A bought brake has to be mounted on the end of an axle block, concentric with the wheel. The part between them is yours; 400 a year.

Datum: the axle's axis and the block's end face. The block offers M4 threads at x = ±9, y = 17.5, and 5 mm dowels at x = ±20, y = 37, standing 3.5 out. The fixed axle, 17 across, passes through.

The brake is 112 across, with a 58 bore for centring and three M4 screws on a 100 circle at 30, 150 and 270 degrees. The screws reach 4 mm past its back. A 6 mm cable nipple leaves the back at x = -29, y = 19. For its disc to run in the right place and its front to clear the wheel, the back must lie 3.5 to 4.5 from the block.

Mind the wheel's boss: it is 48 across, turns, and ends only 7 from the block's face. Braking torque is 16 N m, in both directions. Indoors, on floors that are mopped.

The tight dimension is the 7 mm between block and turning boss. A 4 mm plate with low button-head M4 screws, 2.2 high, leaves 0.8. It also puts the brake's back inside its range and gives the brake's screws 4 mm of thread, which asks for steel rather than aluminium.

The dowels take the torque: 16,000 / 40 = 400 N each, about 32 MPa on the 2.5 mm of hole that bears. The screws only hold the plate on. The dowel holes are 5.02, with a lead-in at the back.

Centring calls for turning. A raised ring, 57.96 across and 2.5 high, fits the brake's 58 bore. It is bored to 52, so the screw heads fit inside it, and it ends 0.5 short of the boss. The plate is 110 across, within the brake's outline. The 19 bore leaves 1 mm round the axle, so the axle never fights the dowels over position. A 7 mm hole passes the nipple. The S235 is zinc-plated against damp.

The model, in CadQuery:

```python
"""Brake plate. Two dowels set it on the axle block's end and take the brake's torque; its pilot centres the brake. The axle passes with 1 mm all round."""

import math

import cadquery as cq

SIDES = (-1, 1)  # left, right
CLEAR = {3: 3.4, 4: 4.5, 5: 5.5, 6: 6.6, 8: 9}  # ISO 273 clearance holes
LEAD_IN = 0.5
PLATE = 4
BRAKE_BORE = 58
BRAKE_PCD, BRAKE_SCREWS, BRAKE_CLOCK = 100, 3, 30  # the screws' tips miss the axle block
BRAKE_LEAD_AT = (-29, 19)
BRAKE_NIPPLE = 6
PLATE_D, PLATE_BORE, PILOT_HEIGHT, PILOT_BORE, PILOT_FIT = 110, 19, 2.5, 52, 0.04  # the plate's pilot centres the brake
DOWEL = 5
DOWEL_FIT = 0.02
PLATE_DOWELS = [(s * 20, 37) for s in SIDES]
PLATE_SCREWS = [(s * 9, 17.5) for s in SIDES]


def turned(points):
    """A round piece from its half section, as (diameter, z) corners."""
    return cq.Workplane("XZ").polyline([(d / 2, z) for d, z in points]).close().revolve(360, (0, 0, 0), (0, 1, 0))


BRAKE_ANGLES = [math.radians(BRAKE_CLOCK + i * 360 / BRAKE_SCREWS) for i in range(BRAKE_SCREWS)]
BRAKE_HOLES = [(BRAKE_PCD / 2 * math.cos(a), BRAKE_PCD / 2 * math.sin(a)) for a in BRAKE_ANGLES]
PILOT_D, PILOT_TOP = BRAKE_BORE - PILOT_FIT, PLATE + PILOT_HEIGHT
PLATE_OUTSIDE = [(PILOT_D - 1, PILOT_TOP), (PILOT_D, PILOT_TOP - LEAD_IN), (PILOT_D, PLATE), (PLATE_D - 1, PLATE), (PLATE_D, PLATE - LEAD_IN), (PLATE_D, 0)]
PLATE_INSIDE = [(PILOT_BORE, PILOT_TOP), (PILOT_BORE, PLATE), (PLATE_BORE + 2, PLATE), (PLATE_BORE, PLATE - 1), (PLATE_BORE, 0)]

plate = turned(PLATE_OUTSIDE + PLATE_INSIDE[::-1])
for places, d in ((PLATE_SCREWS, CLEAR[4]), (PLATE_DOWELS, DOWEL + DOWEL_FIT), (BRAKE_HOLES, 4), ([BRAKE_LEAD_AT], BRAKE_NIPPLE + 1)):
    plate = plate.cut(cq.Workplane("XY").pushPoints(places).circle(d / 2).extrude(PILOT_TOP))

dowel_lead_in = cq.Solid.makeCone(DOWEL / 2 + LEAD_IN, DOWEL / 2 - 1, 1 + LEAD_IN)
plate = plate.cut(cq.Workplane("XY").pushPoints(PLATE_DOWELS).eachpoint(lambda loc: dowel_lead_in.moved(loc)))

result = plate
```
